- This link of a camera gimbal runs from the roll drive sideways to the bar that carries the tilt drive. 1,500 a year.
- Datum: the roll axis (x, forward) and the drive's flange face, x = 0.
- Drive: 30 mm flange, 17 mm pilot 1.5 mm long, four M2.5 threads on a 24 mm circle, 13 mm hollow shaft.
- Next bar: meets this one at y = 50 mm, 24 mm high, with M3 clearance holes at x = 4, z = ±8 mm.
- A thin cable bundle comes out of the hollow shaft and leaves at y = 50, x = 5.25 mm. It must be laid in from the front and covered.
- A 3 mm pin, 27.5 mm from the axis and 17° below +y, meets the roll stops with 11 N.
- Load: 1.1 kg, about 68 mm ahead; 22 N on landing.

The load twists the bar: 22 N × 68 mm = 1.5 N m. Stiffness and true faces matter more than strength, because any error here tilts the camera's axes. I mill it from aluminium plate, 8 mm thick.

The cable decides the section. A channel 6.5 mm wide and 5.5 mm deep runs from the shaft to the end, open to the front, and leaves a 2.5 mm floor. Only next to the shaft, where the pilot's seat lies behind it, is a 2 mm lip of this floor down to 0.8 mm; it carries no load. The solid strips above and below it, each 8.75 × 8 mm, take the twist at under 15 MPa. Two M2 threads hold a cover over the channel.

Round the drive the bar is 32 mm high, 1 mm more than the flange all round; it then narrows to the next bar's 24 mm. A 17 mm seat, 1.7 mm deep, centres it on the pilot, so the four screws need only clamp. The end has M3 threads 9 mm deep. The stop pin is pressed into the lower strip, clear of the cable.

The model, in CadQuery:

```python
"""Roll bar."""

from math import cos, radians, sin
import cadquery as cq

M2, M25, M3, M4 = 2, 2.5, 3, 4
CLEAR = {M2: 2.2, M25: 2.7, M3: 3.2, M4: 4.2}
STOP_PIN_D = 3
MOUNT_T = 3
BIG_BEARING = (17, 26, 5, 19.9)  # 6803
FLANGE_D = 30
FLANGE_PCD = 24
PILOT_L = 1.5
HOLLOW_D = 13
WAY_W = 6.5
TILT_Y = 53
END_R = 27.5
ROLL_PIN_ANGLE = -17
BAR_T, BAR_H, BAR_WAY, BAR_SCREW_Z = 8, 24, 5.5, 8
BAR_Y = TILT_Y - MOUNT_T
ROLL_COVER_SCREWS = [(38, -7.5), (38, 7.5)]


def polar(r, angle):
    return (r * cos(radians(angle)), r * sin(radians(angle)))


def roll_bar_blank():
    """The roll bar's outline, seen along the lens, at its full thickness."""
    hub, half = FLANGE_D / 2 + 1, BAR_H / 2
    side = [(-hub, hub), (8, hub), (20, half), (BAR_Y, half)]
    return (
        cq.Workplane("YZ")
        .polyline(side + [(y, -z) for y, z in side[::-1]])
        .close()
        .extrude(BAR_T)
        .edges("|X and <Y")
        .fillet(hub - 0.5)
        .edges("|X")
        .edges(cq.selectors.BoxSelector((0, 7, -hub - 1), (BAR_T, 21, hub + 1)))
        .fillet(15)
    )


def make_roll_bar():
    way = cq.Workplane(origin=(BAR_T - BAR_WAY, 0, 0)).box(
        BAR_WAY, BAR_Y, WAY_W, centered=(False, False, True)
    )
    return (
        roll_bar_blank()
        .cut(way)
        # the drive's pilot, the wires and the four flange screws
        .copyWorkplane(cq.Workplane("YZ"))
        .pushPoints([(0, 0)])
        .circle(BIG_BEARING[0] / 2)
        .cutBlind(PILOT_L + 0.2)
        .pushPoints([(0, 0)])
        .circle(HOLLOW_D / 2)
        .cutThruAll()
        .polarArray(FLANGE_PCD / 2, 45, 360, 4)
        .circle(CLEAR[M25] / 2)
        .cutThruAll()
        # cover screws and stop pin
        .pushPoints(ROLL_COVER_SCREWS)
        .circle(M2 / 2)
        .cutThruAll()
        .pushPoints([polar(END_R, ROLL_PIN_ANGLE)])
        .circle(STOP_PIN_D / 2)
        .cutThruAll()
        # screws in the end of the bar
        .copyWorkplane(cq.Workplane("XZ", origin=(BAR_T / 2, BAR_Y, 0)))
        .pushPoints([(0, BAR_SCREW_Z), (0, -BAR_SCREW_Z)])
        .circle(M3 / 2)
        .cutBlind(9)
    )


result = make_roll_bar()
```
